Two of these uprights carry a robot's upper body up and down. All heights are from the centre of the lower rail carriage, widths from the plate's middle.

- Outer face: two carriages, at 0 and 76 mm, each with four M5 threads at ±16 mm across and ±18 mm along; beside the lower one a stop block with two M6 threads 35 mm to one side, at -4 and 18 mm, screwed on from the inner face.
- Inner face: a nut block from 80 to 104 mm, with M6 threads at ±33 mm, 92 mm up.
- Top: a table at 647 mm, with M6 screws at -30, 0 and 30 mm.
- Edges: thin covers on both, and one M6 switch target an upright: at 57 mm on the stop block's edge of the one, at -23 mm on the opposite edge of the other.

The tub's floor is at -40 mm; the column is 124 mm wide inside. Each plate carries 260 N and 80 N m in its own plane. The shoulders ride far above, so stiffness counts. Make 100 a year.

Stiffness in its own plane decides this plate. I mill it from 12 mm 6061, 90 mm wide and 676 mm long. Above the upper carriage's centre 571 mm stand free; 80 N m there moves the top by 0.26 mm. Stress is about 5 MPa in the full section.

The lower end is at -29 mm, 11 mm off the floor. At 90 mm the width leaves 17 mm to the column on each side for covers and switches.

The carriage screws go in from the inner face. Two of their heads lie under the nut block, so all eight are sunk 5 mm to be flush. Nut block and stop block are held through plain 6.6 mm holes.

The plate is thick enough for M6 threads in its edges: three in the top, 19 mm deep, and one in each side for the switch targets. Three M4 threads a side hold the covers. Two set-ups mill it, and a jig guides the edge holes.

The model, in CadQuery:

```python
"""Mast plate, lying flat: y is up, with the lower carriage's centre at y = 213; z = 0 is the outer face."""

import cadquery as cq

LIFT_TOP = 872
CLEAR = {2: 2.2, 2.5: 2.7, 3: 3.4, 4: 4.5, 5: 5.5, 6: 6.6, 8: 9, 10: 11, 16: 16.5}  # clearance drills
CAP_HEAD = {2: (3.8, 1.5), 2.5: (4.5, 2), 3: (5.5, 2.5), 4: (7, 3), 5: (8.5, 4), 6: (10, 5), 8: (13, 6), 10: (16, 8), 16: (24, 14)}  # ISO 4762: head, key


def grid(first, second):
    return [(a, b) for a in first for b in second]


def both(size, middle=0):
    return middle - size, middle + size


COLUMN_Y = 88
PLATE_T = 12
BLOCKS_Z = (213, 289)
BLOCK = (44, 74, 30)
BLOCK_SCREWS = grid(both(16), both(18))
MAST_Y, MAST_W, MAST_Z = COLUMN_Y - BLOCK[2] - PLATE_T, 90, (184, LIFT_TOP - PLATE_T)
NUT_BLOCK_Z = (293, 317)
NUT_BLOCK_SCREWS = grid(both(33), [sum(NUT_BLOCK_Z) / 2])
MAST_TOP_SCREWS = both(30)
MAST_COVER_SCREWS = (350, 595, 835)
DOG_X = 35
DOG_Z = 220
DOG_SCREWS = grid([0], both(11))
TARGETS = list(zip(both(MAST_Y + PLATE_T / 2), (270, 190)))

plate = (
    cq.Workplane("XY", origin=(0, MAST_Z[0], 0))
    .box(MAST_W, MAST_Z[1] - MAST_Z[0], PLATE_T, centered=(True, False, False))
    .faces(">Z")
    .workplane(origin=(0, 0, PLATE_T))
    .pushPoints([(x, z + middle) for middle in BLOCKS_Z for x, z in BLOCK_SCREWS])
    .cboreHole(CLEAR[5], CAP_HEAD[5][0] + 0.5, 5)
    .pushPoints(NUT_BLOCK_SCREWS + [(-DOG_X, DOG_Z + z) for _, z in DOG_SCREWS])
    .hole(CLEAR[6])
)

plate = plate.cut(
    cq.Workplane("XZ", origin=(0, MAST_Z[1], 0))
    .pushPoints(grid((*MAST_TOP_SCREWS, 0), [PLATE_T / 2]))
    .circle(6 / 2)
    .extrude(19)
)

for side in (-1, 1):
    edge = cq.Workplane("YZ", origin=(side * MAST_W / 2, 0, 0))
    cover_holes = edge.pushPoints(grid(MAST_COVER_SCREWS, [PLATE_T / 2])).circle(4 / 2).extrude(-side * 10)
    target_hole = edge.pushPoints([(TARGETS[side > 0][1], PLATE_T / 2)]).circle(6 / 2).extrude(-side * 15)
    plate = plate.cut(cover_holes).cut(target_hole)

result = plate
```
